Two spring-loaded finger latches hold the brush guard of a floor robot, and this part keeps them and their springs in their channel. Measured from the middle screw, the channel runs along x to 31 mm each way, is 8.2 mm wide inside and 11.4 mm over its walls. The latches move 3.6 mm along it, with their tops 0.2 mm below the walls' top edge. Screw posts level with that edge stand at (0, 0) and (±26, 8.3), for 2.2 mm screws. The guard hangs on the latch bolts, which press the latches up against this part with little more than the guard's weight. Dust and hair get in. 50,000 robots a year need one each.

Nothing here needs more than a flat plate that stays flat, so I mould it in ABS, 1.8 mm thick, with no ribs and no draft to mind. The main strip is 62 x 11 mm and covers the channel to its ends, so neither latch can tip out at either end of its 3.6 mm stroke. The latches fill the channel near its ends, which leaves no room for screws there; two ears, 10 mm wide, therefore reach sideways to the outer posts. Each outer screw then sits right beside a bolt, where the latch pushes up, and the middle one holds the strip down between the springs. The three holes are 2.5 mm, loose on the screws, so the posts' tolerances do not matter. The outer corners are rounded by 1.5 mm; the two inside ones, where the ears meet the strip, stay sharp, which so light a load allows.

The part in CadQuery (millimetres):

```python
"""Latch cap."""

import cadquery as cq

SMALL_CLEAR = 2.5
LATCH_X = (15.5, 31)
CAP_SCREWS = [(0, 0), (26, 8.3), (-26, 8.3)]

cap = cq.Workplane("XY").rect(2 * LATCH_X[1], 11).extrude(1.8)
for x, y in CAP_SCREWS[1:]:
    ear = cq.Workplane("XY").center(x, (y + 3) / 2).rect(10, y + 3).extrude(1.8)
    cap = cap.union(ear)

cap = cap.edges("|Z").edges("<Y or >Y").fillet(1.5)
cap = (
    cap.faces(">Z")
    .workplane(origin=(0, 0, 0))
    .pushPoints(CAP_SCREWS)
    .hole(SMALL_CLEAR)
)

result = cap
```
